It carries a drone's tilting tail motor on the tail boom. Datum: tilt axis (along the boom) crossing the motor axis; x rearward, heights up, mm.

- Boom: 18 square inside, ends at x=-55.5. A 3 mm servo plate lies against it. A 4.75 sleeve crosses at x=-96.5, height 5.
- Cradle: lugs of radius 10 on the tilt axis; bearing faces at x=±19.1, with a 0.5 washer outside each; flat underside at height 13.5. It works to ±40° and must stop at 45°.
- A 5.99 spindle holds it, with its head at x=-29 and its nut end at 23.6.
- Three 3 mm leads leave the boom through a rubber block, 11 wide, 5 thick, from height -5 to 9. Two M2 screws at x=-50, ±7.75 sideways, clamp it.
- 44 N up at the motor, plus up to 3.8 N m of pitching moment.
- Outdoors. 150 a year.

Holding the spindle at both ends keeps the cradle from hanging off one side, so this is a U with a plug, milled from 6061-T6.

The cheeks stand 39.2 mm apart, the bearings plus both washers. The spine's top lies at -11.5 mm, 1.5 mm under the lugs. The front cheek is also the stop: 27.2 mm wide, with its top 5.5 mm above the axis, its edges meet the cradle's underside at 45°. That needs no extra part.

A 17.7 mm plug passes the servo plate and goes 47 mm into the boom, bonded and bolted. An 11 mm channel carries the leads through it, and the flange on both sides of it holds the M2 threads.

The spine is the weakest section, 16 × 5.5 mm. Thrust and pitching load the rear cheek with about 110 N, and 110 N × 30 mm gives about 41 MPa. The spindle's 6 mm bore runs through both cheeks in one line.

CAD program (OpenSCAD, mm):

```openscad
// Yoke.

$fn = 96;
eps = 0.01;

MOTOR_R = 432.5;
CORNER_R = 7;
TUBE = 20;
TAIL_TUBE = [-78, 377];
PLUG = 17.7;  // a 0.15 bond line in the tube
PLUG_L = 47;
PLUG_LEAD_IN = 0.8;
PLUG_BOLT = 41;
BOLT_Z = 5;
CHANNEL_W = 11;
CHANNEL_FLOOR = -5;
CRUSH_D = 4.8;
TILT_STOP = 45;
CRADLE_UNDER = 13.5;
LUG_X = 18;
BEARING_BORE = 6;
BEARING_FLANGE = [15, 1.1];
SHIM_T = 0.5;
CHEEK_T = 4;
CHEEK_TOP = 5.5;
REAR_CHEEK_W = 16;
SERVO_PLATE_T = 3;
CHEEK_X = LUG_X + BEARING_FLANGE[1] + SHIM_T;
STOP_CHEEK_W = 2 * (CRADLE_UNDER - CHEEK_TOP * cos(TILT_STOP)) / sin(TILT_STOP);
NOTCH_END = -29;
NECK_UNDER = -12;
SPINE_Z = [-17, -11.5];
YOKE_SHOULDER = TAIL_TUBE[1] + SERVO_PLATE_T - MOTOR_R;
YOKE_FLANGE_L = 5;
YOKE_END = CHEEK_X + CHEEK_T;
GRIP_THREAD_L = 6.5;
YOKE_GRIP_SCREWS = [for (side = [1, -1]) [YOKE_SHOULDER + YOKE_FLANGE_L / 2, side * (TUBE + CHANNEL_W) / 4]];

neck = YOKE_SHOULDER + YOKE_FLANGE_L;
plug_end = YOKE_SHOULDER - SERVO_PLATE_T - PLUG_L;

function unit(v) = v / norm(v);

// The points of an arc of radius r that rounds corner p, between corners a and b.
function corner_arc(a, p, b, r) =
    let (
        u = unit(a - p),
        v = unit(b - p),
        half = acos(u * v) / 2,
        centre = p + unit(u + v) * r / sin(half),
        from = p + u * r / tan(half) - centre,
        start = atan2(from[1], from[0]),
        turn = (u[0] * v[1] - u[1] * v[0] < 0 ? 1 : -1) * (180 - 2 * half),
        steps = ceil($fn * abs(turn) / 360)
    )
    [for (i = [0:steps]) centre + r * [cos(start + turn * i / steps), sin(start + turn * i / steps)]];

// A face through corners [x, y, radius], given anticlockwise.
module outline(corners) {
    n = len(corners);
    xy = [for (c = corners) [c[0], c[1]]];
    polygon([
        for (i = [0:n - 1])
            each corners[i][2] > 0
                ? corner_arc(xy[(i + n - 1) % n], xy[i], xy[(i + 1) % n], corners[i][2])
                : [xy[i]]
    ]);
}

// The square plug that is bonded into a tube, with a lead-in at its end.
module boom_plug(shoulder, end) {
    length = shoulder - end + eps;
    tip = PLUG - 2 * PLUG_LEAD_IN;
    hull() {
        translate([end, -tip / 2, -tip / 2])
            cube([length, tip, tip]);
        translate([end + PLUG_LEAD_IN, -PLUG / 2, -PLUG / 2])
            cube([length - PLUG_LEAD_IN, PLUG, PLUG]);
    }
}

// The way for the motor's leads.
module channel() {
    translate([plug_end - eps, -CHANNEL_W / 2, CHANNEL_FLOOR])
        cube([neck - plug_end + 2 * eps, CHANNEL_W, TUBE]);
}

// It is widest at the front cheek, which is the cradle's stop.
module yoke_plan(start) {
    side = [
        [start, TUBE / 2, 0],
        [NOTCH_END - 8, TUBE / 2, CORNER_R],
        [NOTCH_END - 1, STOP_CHEEK_W / 2, 2],
        [1 - CHEEK_X, STOP_CHEEK_W / 2, 2],
        [9 - CHEEK_X, REAR_CHEEK_W / 2, CORNER_R],
        [YOKE_END, REAR_CHEEK_W / 2, 3]
    ];
    outline([
        for (c = side) [c[0], -c[1], c[2]],
        for (i = [len(side) - 1:-1:0]) side[i]
    ]);
}

module yoke_profile() {
    polygon([
        [YOKE_SHOULDER, NECK_UNDER],
        [NOTCH_END, NECK_UNDER],
        [NOTCH_END, SPINE_Z[0]],
        [YOKE_END, SPINE_Z[0]],
        [YOKE_END, CHEEK_TOP],
        [CHEEK_X, CHEEK_TOP],
        [CHEEK_X, SPINE_Z[1]],
        [-CHEEK_X, SPINE_Z[1]],
        [-CHEEK_X, CHEEK_TOP],
        [NOTCH_END, CHEEK_TOP],
        [NOTCH_END, CHANNEL_FLOOR],
        [neck, CHANNEL_FLOOR],
        [neck, TUBE / 2],
        [YOKE_SHOULDER, TUBE / 2]
    ]);
}

module yoke() {
    difference() {
        union() {
            intersection() {
                rotate([90, 0, 0])
                    linear_extrude(2 * TUBE, center = true)
                        yoke_profile();
                linear_extrude(2 * TUBE, center = true)
                    yoke_plan(YOKE_SHOULDER);
            }
            boom_plug(YOKE_SHOULDER, plug_end);
        }

        channel();

        translate([NOTCH_END - eps, 0, 0])
            rotate([0, 90, 0])
                cylinder(d = BEARING_BORE, h = YOKE_END - NOTCH_END + 2 * eps);

        translate([YOKE_SHOULDER - SERVO_PLATE_T - PLUG_BOLT, 0, BOLT_Z])
            rotate([90, 0, 0])
                cylinder(d = CRUSH_D, h = TUBE, center = true);

        for (screw = YOKE_GRIP_SCREWS)
            translate([screw[0], screw[1], TUBE / 2]) {
                translate([0, 0, -GRIP_THREAD_L])
                    cylinder(r = 1, h = GRIP_THREAD_L + eps);
                translate([0, 0, -GRIP_THREAD_L - 2])
                    cylinder(r = 0.8, h = GRIP_THREAD_L + 2 + eps);
            }
    }
}

yoke();
```
